Three keys on the back of a light desktop robot must pass a finger's push to three switches without holding any of them down, 50,000 sets a year. Take the middle key's centre on the inner face of the 2 mm cover as datum: the cover has 6.8 mm holes at x 0 and ±11, and a circuit board lies 6.3 mm inside, carrying under each hole a switch 4.3 mm tall with a 3.5 mm button, 0.25 mm of travel and a 0.7 N click. Two pins, 1.86 mm thick at the cover and tapering to 1.7 mm at their tips, run from cover to board at x ±8.8, 6.8 mm below the keys; screw bosses limit the room to x ±16.2, and a charging socket begins 10.4 mm below.

Separate caps would mean three loose pieces and guides for each. One silicone strip, compression moulded, gives all three keys their own soft hinge and needs no fastener.

Each cap is 6 mm across, so it has 0.4 mm of play all round in its hole, and stands 1.3 mm proud of the cover. An 8.2 mm flange behind it is wider than the hole and keeps it in. A tongue 3 mm wide and 0.9 mm thick joins it to a common spine, thin enough to add little to the switch's 0.7 N.

A small nub behind the cap ends 0.5 mm short of the button. That free travel takes up tolerances, so no switch rests half pressed.

Two hollow pillars slip over the pins; their 1.8 mm bores stretch by 0.06 mm at the cover. They are 6.7 mm long in a 6.3 mm space, so the board squeezes them by 0.4 mm and traps the strip against the cover.

The model, in FreeCAD:

```python
"""Key strip. Three caps on tongues along one spine; z = 0 lies on the inside of the cover and +z points out through it.
The origin is 6 mm below the middle key's centre."""

import FreeCAD as App
import Part
from FreeCAD import Vector

DEPTH = 67
WALL = 2
PIN_D = 1.8
USB_TALL = 7.5
USB_SUNK = 0.8
PORT_FACE = DEPTH - USB_SUNK - USB_TALL
SPINE_V, SPINE_W = -0.8, 4
PORT_PINS = ((-8.8, SPINE_V), (8.8, SPINE_V))
KEY_PITCH = 11
KEY_V = 6
KEY_D = 6
KEY_PROUD = 1.3
KEYS = [(k * KEY_PITCH, KEY_V) for k in (-1, 0, 1)]
KEY_WEB, KEY_NECK, KEY_FLANGE, KEY_GAP, PILLAR_SQUEEZE = 0.9, 3, 8.2, 0.5, 0.4
SWITCH_H = 4.3
SWITCH_BUTTON = 3.5
DOWN = Vector(0, 0, -1)

room = DEPTH - WALL - PORT_FACE
spine_l = 2 * KEY_PITCH + KEY_NECK + 3
spine = Part.makeBox(spine_l, SPINE_W, KEY_WEB, Vector(-spine_l / 2, SPINE_V - SPINE_W / 2, -KEY_WEB))
spine = spine.makeFillet(1, [e for e in spine.Edges if e.BoundBox.ZLength > KEY_WEB / 2])

web = []
for x, y in KEYS:
    web.append(Part.makeCylinder(KEY_FLANGE / 2, KEY_WEB, Vector(x, y, -KEY_WEB)))
    web.append(Part.makeBox(KEY_NECK, KEY_V - SPINE_V, KEY_WEB, Vector(x - KEY_NECK / 2, SPINE_V, -KEY_WEB)))
strip = spine.multiFuse(web).removeSplitter()

keys = []
for x, y in KEYS:
    keys.append(Part.makeCylinder(KEY_D / 2, WALL + KEY_PROUD, Vector(x, y, 0)))
    keys.append(Part.makeCylinder(SWITCH_BUTTON / 2 - 0.3, room - SWITCH_H - KEY_GAP, Vector(x, y, 0), DOWN))
strip = strip.multiFuse(keys).removeSplitter()
rims = [e for e in strip.Edges if e.CenterOfMass.z > WALL + KEY_PROUD - 0.01]
strip = strip.makeFillet(0.6, rims)

# pillars that the port board presses
pillars = [Part.makeCylinder(SPINE_W / 2 - 0.2, room + PILLAR_SQUEEZE, Vector(x, y, 0), DOWN) for x, y in PORT_PINS]
strip = strip.multiFuse(pillars).removeSplitter()
for x, y in PORT_PINS:
    strip = strip.cut(Part.makeCylinder(PIN_D / 2, room + PILLAR_SQUEEZE, Vector(x, y, 0), DOWN))

result = strip.removeSplitter()
Part.show(result)
```
